Under the bottom connector of a battery tower, two solder cups point straight down, 22 mm apart, each 4.6 mm in bore and 13 mm deep, and this part joins them to close the main circuit at 50 A continuous and up to 467 V to earth. Below the plane of the cups' mouths there is 19 mm of free height, and a slot at least 6 mm wide runs from cup to cup through the plastic around them. One goes into each tower, 50,000 a year, in a damp base that is never opened in service. A plastic cap, glued on after the soldering, seals the bridge and its bare joints from the damp; the cap's floor sets the free height.

Two round cups and one direct path suggest a piece of round rod bent once. I use 4.5 mm ETP copper, which fills the 4.6 mm cups with just enough gap for solder. Its section is 15.9 mm², so 50 A makes 3.1 A/mm².

The legs stand 22 mm apart and run straight into a half circle of 11 mm radius on the centreline. At 2.4 times the rod's diameter, that bend is gentle for copper. Each leg is 15 mm long: 12 mm sits in the cup and 3 mm shows below it. The bend's underside is then 3 + 11 + 2.25 = 16.3 mm below the mouths, inside the 19 mm allowed.

A stamped strap would need its ends formed round to enter the cups. The rod is tinned for soldering and, except at its ends, coated with 0.3 mm of epoxy, which makes it 5.1 mm thick in the 6 mm slot.

The model, in FreeCAD:

```python
"""Base bridge. Joins the series path to the return path. Its ends lie on z = 0."""

import FreeCAD as App
import Part
from FreeCAD import Vector

CONTACT_PITCH = 22
BRIDGE_D = 4.5
BRIDGE_LEG = 15

leg, half = BRIDGE_LEG, CONTACT_PITCH / 2

profile = Part.Circle(Vector(0, -half, -leg), Vector(0, 0, -1), BRIDGE_D / 2)
face = Part.Face(Part.Wire(profile.toShape()))
bend = face.revolve(Vector(0, 0, -leg), Vector(1, 0, 0), 180)

legs = [Part.makeCylinder(BRIDGE_D / 2, leg, Vector(0, y, -leg)) for y in (-half, half)]
bridge = bend.multiFuse(legs).removeSplitter()

result = bridge
Part.show(result)
```
